- Job: the abutment for the recoil spring that tensions a crawler's track.
- Datum: the spring's axis, where it meets the part's front face.
- The spring unit has a seat 96 across and one central M16 thread, 30 deep. It is bolted on from behind.
- Side plates stand 80 to the left and right of the axis, and a cover lies 72 above it. Only the side plates are welded to the part.
- A track roller's rim passes 52 below the axis, right under the part.
- Load: up to 22 kN along the axis, when the drive pulls at its peak.
- Wet, muddy surroundings.
- 60 pieces a year.

The 22 kN tries to bend the plate between the two side plates. Spread over the 96 mm seat it gives 11 kN × (80 - 24) mm = 616 Nm at the middle. A 15 mm plate, less its bolt hole, has a section modulus of 99.5 × 15² / 6 = 3,730 mm³, so the stress is about 165 MPa. S355 carries that with a factor of two.

The plate fills the 160 mm between the sides and reaches up to the cover. Below, it stops 45 mm under the axis. That leaves 7 mm to the roller, at the price of 3 mm of the spring's seat hanging free. One 17.5 mm hole takes the M16 bolt. Laser cutting gives the whole shape.

The model, in build123d:

```python
"""Bulkhead."""

from build123d import *

RIGHT, LEFT, BACK, FRONT, UP, DOWN = (Vector(v) for v in ((1, 0, 0), (-1, 0, 0), (0, 1, 0), (0, -1, 0), (0, 0, 1), (0, 0, -1)))
CUT = Mode.SUBTRACT
CLEAR = {3: 3.4, 4: 4.5, 5: 5.5, 6: 6.6, 8: 9, 10: 11, 12: 13.5, 16: 17.5}
GIRDER_IN = 160
GIRDER_TOP = 72
BULKHEAD_T = 15
BULKHEAD_LOW = -45


def facing(point, way):
    """A place whose z axis points that way."""
    return Location(Plane(origin=point, z_dir=way))


def slab(x, y, z, mode=Mode.ADD):
    """A block between two limits on each axis; one number is a width about zero."""
    spans = [(-s / 2, s / 2) if isinstance(s, (int, float)) else sorted(s) for s in (x, y, z)]
    with Locations(tuple(s[0] for s in spans)):
        Box(*(s[1] - s[0] for s in spans), align=Align.MIN, mode=mode)


def rounds(d, spots, way, length, mode=Mode.ADD):
    """Cylinders that start at the spots and run that way."""
    with Locations(*(facing(s, way) for s in spots)):
        Cylinder(d / 2, length, align=(Align.CENTER, Align.CENTER, Align.MIN), mode=mode)


def holes(d, spots, way, depth):
    rounds(d, spots, way, depth, CUT)


with BuildPart() as part:
    slab(GIRDER_IN, (0, BULKHEAD_T), (BULKHEAD_LOW, GIRDER_TOP))
    holes(CLEAR[16], [(0, 0, 0)], BACK, BULKHEAD_T)

result = part.part
```
